- A cover for the place where power and brake leads leave a servo motor; it also resists a pull on them.
- Datum: seat, z = 0 upward; x along the motor toward its shaft end, from the cover's middle; y across.
- Solid metal to stand on only from x = 3.5 to 10.5. It has two blind M2.5 threads, 5.5 mm deep, at x = 6.3, y = ±16.5. Behind it the seat is the face of a housing, at the same height, with 2.4 mm grooves along x.
- Six 1.5 mm cores rise at x = 7 in a row 16.5 mm wide and turn back with a 4.5 mm bend. They come out of a slot 20 x 3.2 mm, where a rubber stopper seals the motor.
- Leads of 6.5 and 6 mm leave toward minus x at y = ±5.5, z = 5.5, each in a rubber grommet of 4.7 mm radius that needs 0.2 mm of squeeze. The grommets share a flange 3 mm thick inside the cover; a brass ring crimped on each sheath, 8.5 and 8 mm across, bears on it.
- A 1 mm rubber sheet on the seat must be squeezed to 0.8 mm.
- Height limit 20 mm; seat face 52 mm wide.
- Coolant, knocks from tools. 20,000 a year.

The cover has to set the rubber's squeeze exactly, whatever the torque on its screws. So it stands metal to metal on two feet, 0.8 mm high, right under the screws at the front corners. The rest of its underside stops 0.8 mm above the seat and presses the sheet. Over the housing's grooves nothing backs the sheet, so there it is not squeezed to 0.8 mm, and coolant can run in beneath it as far as the stopper. The sheet must get rubber ribs on its underside, below the cover's rear wall, that fill those grooves.

It is die cast in A380 and needs no machining: holes, arches and screw seats all come from the die, with 1.5 degrees of draft outside and 3 degrees in the cavity.

At 21 x 42 x 12 mm it clears the cores' bend. The wall is about 2 mm, and the cavity steps inward round the screws to leave solid bosses. Screw seats lie at z = 8, so an M2.5 x 12 reaches 4 mm into the thread and its head sinks below the top.

Two arches of 4.5 mm radius squeeze the grommets. When a lead is pulled, the ring on its sheath draws the grommets' flange against the wall beside the arches. The rings are narrower than the 9 mm arches, so only the rubber holds them back; how hard a pull it bears is still to be tried.

The model, in CadQuery:

```python
"""Power outlet cap. Its feet stand on the intermediate plate, under the screws."""

import math
import cadquery as cq

PLATE_T = 7  # intermediate plate, the solid metal under the feet
DRAFT = 1.5
CORE_DRAFT = 3
ROOT_R = 0.6
LEAD_SLOT = (20, 3.2)
GASKET_SET = 0.8
POWER_CAP = (21, 42, 12)
POWER_CAP_R = 2.5
POWER_CAP_WALL = 2
POWER_CAP_SCREW_AT = (6.3, 16.5)
POWER_CAP_SEAT = 8
POWER_CAP_FOOT = (3.7, 13.4)  # inner corner of the two feet that it stands on
POWER_GROMMET = (-5.5, 5.5, 4.5)  # to x, height of the cables, radius
POWER_LEAD_Y, BRAKE_LEAD_Y = 5.5, -5.5
SLOT_X = (POWER_CAP[0] - PLATE_T) / 2
SQUEEZE = 0.2  # of the grommets, a side
GASKET_GAP = 0.2  # between the feet and the rubber sheet
GASKET_LAND = 1.5

# the grommets end at this x, on the inner side of the cap
POWER_GROMMET_END = POWER_GROMMET[0]


def slope(degrees):
    return math.tan(math.radians(degrees))


def core_pin(d, start, end):
    """A tapered pin, d across where it leaves the die at start."""
    thin = d / 2 - abs(end - start) * slope(CORE_DRAFT)
    return (
        cq.Workplane("XZ")
        .polyline([(0, start), (d / 2, start), (thin, end), (0, end)])
        .close()
        .revolve(360, (0, 0, 0), (0, 1, 0))
    )


def arch(centre, height, radius):
    """A round-topped opening with drafted sides that stands on z = 0."""
    foot, top = radius + height * slope(CORE_DRAFT), height + radius
    head = foot - top * slope(CORE_DRAFT)
    points = [(centre - foot, 0), (centre + foot, 0), (centre + head, top), (centre - head, top)]
    return cq.Sketch().polygon([*points, points[0]]).vertices(">Y").fillet(radius - 0.2).reset()


POWER_CAP_SCREWS = [(POWER_CAP_SCREW_AT[0], side * POWER_CAP_SCREW_AT[1]) for side in (-1, 1)]


def power_cap_corner(inset=0.0):
    """The corner of the outlet that lies over the plate."""
    x0, y0 = (size + inset for size in POWER_CAP_FOOT)
    x1, y1 = POWER_CAP[0] / 2 - inset, POWER_CAP[1] / 2 - inset
    return (
        cq.Sketch()
        .polygon([(x0, y0), (x1, y0), (x1, y1), (x0, y1), (x0, y0)])
        .vertices("<X and <Y")
        .fillet(1 - inset)
        .reset()
        .vertices(">X and >Y")
        .fillet(POWER_CAP_R - inset)
        .reset()
    )


def power_cap_outside():
    length, width, height = POWER_CAP
    profile = cq.Sketch().rect(length, width).vertices().fillet(POWER_CAP_R).reset()
    cap = (
        cq.Workplane("XY", origin=(0, 0, GASKET_SET))
        .placeSketch(profile)
        .extrude(height - GASKET_SET, taper=DRAFT)
        .faces(">Z")
        .edges()
        .fillet(0.6)
    )
    for x, y in POWER_CAP_SCREWS:
        cap = cap.cut(core_pin(5.4, height, POWER_CAP_SEAT).translate((x, y, 0)))
    return cap


def power_cap_feet():
    inset = GASKET_SET * slope(2 * CORE_DRAFT)
    top = power_cap_corner().moved(cq.Location(cq.Vector(0, 0, GASKET_SET)))
    foot = cq.Workplane("XY").placeSketch(power_cap_corner(inset), top).loft()
    return foot, foot.mirror("XZ")


def power_cap_room():
    """It leaves the screws' bosses."""
    length, width, _ = POWER_CAP
    _, axis, radius = POWER_GROMMET
    rear, front, wide = POWER_CAP_WALL - length / 2, SLOT_X + LEAD_SLOT[1] / 2 + 0.2, width / 2 - POWER_CAP_WALL
    step, narrow = (size - GASKET_GAP - GASKET_LAND for size in POWER_CAP_FOOT)
    half = [(rear, wide), (step, wide), (step, narrow), (front, narrow)]
    points = [*[(x, -y) for x, y in half], *reversed(half)]
    floor = cq.Sketch().polygon([*points, points[0]]).vertices().fillet(2).reset()
    return (
        cq.Workplane("XY", origin=(0, 0, GASKET_SET))
        .placeSketch(floor)
        .extrude(axis + radius + SQUEEZE - GASKET_SET, taper=CORE_DRAFT)
        .faces(">Z")
        .edges()
        .fillet(ROOT_R)
    )


length = POWER_CAP[0]
_, axis, radius = POWER_GROMMET
cap = power_cap_outside()
for foot in power_cap_feet():
    cap = cap.union(foot)
cap = cap.cut(power_cap_room())
for y in (POWER_LEAD_Y, BRAKE_LEAD_Y):
    opening = (
        cq.Workplane("YZ", origin=(POWER_GROMMET_END, 0, 0))
        .placeSketch(arch(y, axis, radius))
        .extrude(-length)
    )
    cap = cap.cut(opening)
for x, y in POWER_CAP_SCREWS:
    cap = cap.cut(core_pin(3.7, 0, POWER_CAP_SEAT).translate((x, y, 0)))

result = cap
```
